Under the console of a home exerciser, the two fixed handlebars come in from left and right and need a common anchor that holds each firmly against a 200 N pull, taken as acting 287 mm from the middle. Measured from the machine's middle plane, each handlebar is a steel tube of 28.575 mm outside diameter, straight from 30 to 200 mm; the anchor hangs from the underside of a steel plate that reaches 50 mm to each side. Pulse leads leave the handlebars' inner ends and rise through a bushing in the middle of the plate, whose barb is 13.7 mm across and reaches 3 mm below it; plan for 20,000 machines a year.

One straight tube can be a socket for both handlebars and line them up. I choose S235 tube, 34.925 × 3 mm, because its 28.925 mm bore leaves only 0.35 mm of play across the handlebar. Two M8 bolts a side can close that gap by squeezing the wall, so the socket needs no slit.

The tube is 196 mm long, so each handlebar sits 68 mm deep. The 8.5 mm bolt holes are at 62 and 85 mm, outside the plate's edge, where the wall is free to give. They run parallel to the plate, which keeps heads and nuts within reach. The bolts pass through the handlebars too, which need the same 8.5 mm holes at 62 and 85 mm. At the inner bolt the pull gives 200 × 225 = 45 N m, about 31 MPa with the holes taken off.

A 16 mm hole in the middle of the upper wall clears the bushing's barb and lets the leads out. The tube is sawn, drilled in a jig, welded to the plate and powder coated with its ends plugged. Some 0.08 mm of powder on the handlebar and in the bore would take 0.32 mm of the play; with a bare bore, 0.19 mm is left.

CAD program (FreeCAD, mm):

```python
"""Top tube. z runs along it from the machine's middle plane; -y points up to the plate."""

import FreeCAD as App
import Part
from FreeCAD import Vector

SIDES = (-1, 1)
PULSE_WIRE_D = 13
TOP_TUBE, TOP_TUBE_HALF, TOP_BOLTS = (34.925, 3), 98, (62, 85)  # a close socket; its bolts, at 12 N m, pinch it onto the handlebars

start = -TOP_TUBE_HALF
end = TOP_TUBE_HALF

d, wall = TOP_TUBE
outer = Part.makeCylinder(d / 2, end - start, Vector(0, 0, start))
bore = Part.makeCylinder(d / 2 - wall, end - start, Vector(0, 0, start))
piece = outer.cut(bore)

bolt_holes = [
    Part.makeCylinder(8.5 / 2, 2 * d, Vector(-d, 0, s * y), Vector(1, 0, 0))
    for s in SIDES
    for y in TOP_BOLTS
]
wire_hole = Part.makeCylinder((PULSE_WIRE_D + 3) / 2, d, Vector(0, 0, 0), Vector(0, -1, 0))

result = piece.cut(bolt_holes).cut(wire_hole)
Part.show(result)
```
